Wires run through the middle of a robot joint while the motor's rotor spins round them at up to 4,000 rpm. This part keeps the two apart and also carries the output's slow rotation back to an encoder.

Take the stop in the output disc as zero. The disc holds the part in a 22 mm seat from there to 9 mm. A hub with another 22 mm seat covers the far end, from 109 mm to its stop at 124 mm, and is bonded on. Both seats are bored to 22.05 mm. Beyond both stops the wires continue in 19 mm bores. Between the seats the part passes through a spinning 29 mm bore.

A radial M3 set screw with a 90° cone point, in the disc at 3.5 mm, must fix it both round and along, and let it come out again. The only torque is a small bearing's drag. 1,000 a year.

The load is just bearing drag, so the tube can be thin: 22 mm outside, 19 mm inside, a wall of 1.5 mm. The bore then runs level with the bores beyond both ends, with no step for wires to rub on. In the 29 mm spinning bore 3.5 mm stays free all round.

It is sawn from drawn 6061 tube, faced to 124 mm and given 0.5 mm outside chamfers to enter the seats. Drawn tube can come about 0.1 mm over size, and the seats leave only 0.05 mm. So an end that measures over 22 mm is skimmed to 22 mm as it is faced, for 9 mm at the disc and 15 mm at the hub.

A screw pressed on a plain thin wall would rely on friction, and the encoder would read any slip as movement. So a 1 mm cross hole, countersunk at 90° to 2.2 mm, is drilled in one wall 3.5 mm from the end. The cone point sits in it and locks the tube in both directions, and backing the screw out frees it.

The part in FreeCAD (millimetres):

```python
"""Large cable tube."""

import FreeCAD as App
import Part
from FreeCAD import Vector


class Large:
    """Joints 1 and 2."""
    gear_top, in_end = 21, 33.5
    stack, winding, overhang = 26, 5.5, 2
    bearing_w = 7
    tube, tube_bore = 22, 19


LEAD_IN = 0.5
OUTPUT_Z = 2
SPRING_W = 1
BEARING_LIP = 1.5
HUB_COLLAR = 1.5
HUB_SEAT = 15
TUBE_SCREW_Z = -4.5
TUBE_KEY = 2.2
TUBE_KEY_HOLE = 1
TUBE_SEAT = 8

s = Large

# sizes that follow, and the stations along a joint
s.gear_z = OUTPUT_Z + s.gear_top
s.input_z = s.gear_z + s.in_end
s.stack_z = s.input_z + 1.5 + s.overhang
s.bearing_z = s.stack_z + s.stack + s.winding + 1.5
s.brake_z = s.bearing_z + s.bearing_w + SPRING_W + BEARING_LIP
s.hub_z = s.brake_z - HUB_COLLAR
s.tube_l = TUBE_SEAT + s.hub_z + HUB_SEAT


def half_section(corners):
    """The face that a round piece is revolved from."""
    points = [Vector(r, 0, z) for r, z in corners]
    return Part.Face(Part.makePolygon(points + points[:1]))


tube = half_section([
    (s.tube_bore / 2, 0),
    (s.tube / 2 - LEAD_IN, 0),
    (s.tube / 2, LEAD_IN),
    (s.tube / 2, s.tube_l - LEAD_IN),
    (s.tube / 2 - LEAD_IN, s.tube_l),
    (s.tube_bore / 2, s.tube_l),
]).revolve(Vector(0, 0, 0), Vector(0, 0, 1), 360)

# Countersunk hole through one wall, 90 degrees
tube_key = Vector(s.tube / 2, 0, TUBE_SEAT + TUBE_SCREW_Z)
inward = Vector(-1, 0, 0)
hole = Part.makeCylinder(TUBE_KEY_HOLE / 2, s.tube / 4, tube_key, inward)
sink = Part.makeCone(TUBE_KEY / 2, 0, TUBE_KEY / 2, tube_key, inward)
tube = tube.cut(hole.fuse(sink))

result = tube
Part.show(result)
```
